Design the load plate of a small lift on a mobile robot; it also closes the chassis from above. Origin at chassis centre, y rearward.

- Load: 1,000 N, bearing along x ±195. A cabinet's flat floor, open over the ram, lies on the top face.
- Ram below at (0, 55): 48 mm head, rubber pad, four 6 mm shoulder screws with 10 mm heads on a 38 circle; these may stand 0.5 proud.
- Four guide-rod flanges below at (±160, ±125): four M5 each on a 38 circle, button heads 2.75 high. They must float 0.7 mm until tightened from above.
- Cones on top at (±150, −72), M6 from below.
- Magnet, 50 round, at (0, −85), M4 at x ±33; connector, 60 × 30, at (0, −135), M4 at x ±38. Both come up flush from below.
- It sinks in a well: walls at x ±221 and y −237, front corners R49; behind, the opening ends at y 285.6, with corners R50.6. A 1.5 mm band is bonded round its edge and needs 2 mm of air.

Wiped with disinfectant. 100 a year.

The ram lifts in the middle and the load sits near the edges, so the plate bends like two cantilevers. Half the load gives 500 N × 171 mm = 86 N m. In 8 mm plate that is 16 MPa if the full 513 mm length shares it, and about 47 MPa if only a third does. The edge sags about 0.65 mm in the first case and 1.9 mm in the second; 5 mm plate would sag four times as much.

I choose 5052-H32, laser cut, then routed for the counterbores, a 3 mm round on the top edge and a 2 mm bevel round the openings for magnet and connector. Powder coat takes the wiping.

The plate is 434 mm wide, which leaves about 2.3 mm of air outside the band. Corners are R45.

Guide-flange holes are 6.5 mm for M5, so the rods find their own places before tightening. Their counterbores, 12 × 3 mm, sink the heads below the top. The ram's holes are 7 mm with 4 mm counterbores, leaving the shoulder screws loose, so that the ram only pushes. Magnet and connector openings have about 0.5 mm of play all round or less. Left open, these gaps of 0.3 and 0.5 mm would let disinfectant drip into the chassis, and they are too narrow to fill reliably from above. The bevel widens them to 2.3 and 2.5 mm at the top, for a bead of neutral-cure silicone that is struck off flush once magnet and connector are screwed in. A blade cuts it out again when either is changed.

CAD program (CadQuery, mm):

```python
"""Deck. A closed lid over the chassis. z is the height over the floor, with the deck raised."""

import math
import cadquery as cq

DECK_TOP, DECK_T, DECK_W, DECK_FRONT, DECK_REAR, DECK_R = 390, 8, 434, -233, 280, 45
DECK_LOW, DECK_EDGE = DECK_TOP - DECK_T, 3
ROD_SINK, RAM_SINK = (6.5, 12, 3), (7, 12, 4)  # hole, counterbore and its depth: the rods' flanges float, and are tightened last, with the deck run down
SCREW_Y = 55
NUT_PCD = 38
GUIDE_X = 160
GUIDE_Y = 125
ROD_PCD = 38
CONE_X = 150
CONE_Y = -72
MAGNET_Y, MAGNET_D, PLUG_Y, PLUG_L, PLUG_W = -85, 50, -135, 60, 30
SEAL_BEVEL = 2  # round magnet and connector, for a flush bead of neutral-cure silicone
CLEAR = {3: 3.4, 4: 4.5, 5: 5.5, 6: 6.6, 8: 9}
SIDES = (1, -1)


def sin(degrees):
    return math.sin(math.radians(degrees))


def cos(degrees):
    return math.cos(math.radians(degrees))


def four(x, y, centre=(0, 0)):
    return [(centre[0] + a * x, centre[1] + b * y) for a in SIDES for b in SIDES]


def circle_of(pcd, start=45, centre=(0, 0)):
    return [(centre[0] + pcd / 2 * cos(start + 90 * k), centre[1] + pcd / 2 * sin(start + 90 * k)) for k in range(4)]


GUIDES = four(GUIDE_X, GUIDE_Y)
ROD_FLANGE_SCREWS = [p for guide in GUIDES for p in circle_of(ROD_PCD, centre=guide)]
RAM_SCREWS = circle_of(NUT_PCD, centre=(0, SCREW_Y))
CONES = [(s * CONE_X, CONE_Y) for s in SIDES]
MAGNET_SCREWS = [(s * (MAGNET_D / 2 + 8), MAGNET_Y) for s in SIDES]
PLUG_SCREWS = [(s * (PLUG_L / 2 + 8), PLUG_Y) for s in SIDES]

top = cq.Workplane("XY", origin=(0, 0, DECK_TOP))

plug = (
    cq.Workplane("XY", origin=(0, PLUG_Y, DECK_LOW))
    .box(PLUG_L + 1, PLUG_W + 1, DECK_T, centered=(True, True, False))
    .edges("|Z")
    .fillet(5)
)

deck = (
    cq.Workplane("XY", origin=(0, (DECK_FRONT + DECK_REAR) / 2, DECK_LOW))
    .box(DECK_W, DECK_REAR - DECK_FRONT, DECK_T, centered=(True, True, False))
    .edges("|Z")
    .fillet(DECK_R)
    .faces(">Z")
    .edges()
    .fillet(DECK_EDGE)
    .cut(plug)
    .copyWorkplane(top)
    .pushPoints([(0, MAGNET_Y)])
    .hole(MAGNET_D + 0.6)
)

# magnet and connector, not the screw holes
deck = deck.edges(
    cq.selectors.BoxSelector(
        (-PLUG_L, PLUG_Y - PLUG_W, DECK_TOP - 1),
        (PLUG_L, MAGNET_Y + MAGNET_D, DECK_TOP + 1),
    )
).chamfer(SEAL_BEVEL)

deck = (
    deck.copyWorkplane(top)
    .pushPoints(MAGNET_SCREWS + PLUG_SCREWS)
    .hole(4)
    .pushPoints(CONES)
    .hole(CLEAR[6])
)

for (d, sink, depth), points in ((ROD_SINK, ROD_FLANGE_SCREWS), (RAM_SINK, RAM_SCREWS)):
    deck = deck.copyWorkplane(top).pushPoints(points).cboreHole(d, sink, depth)

result = deck
```
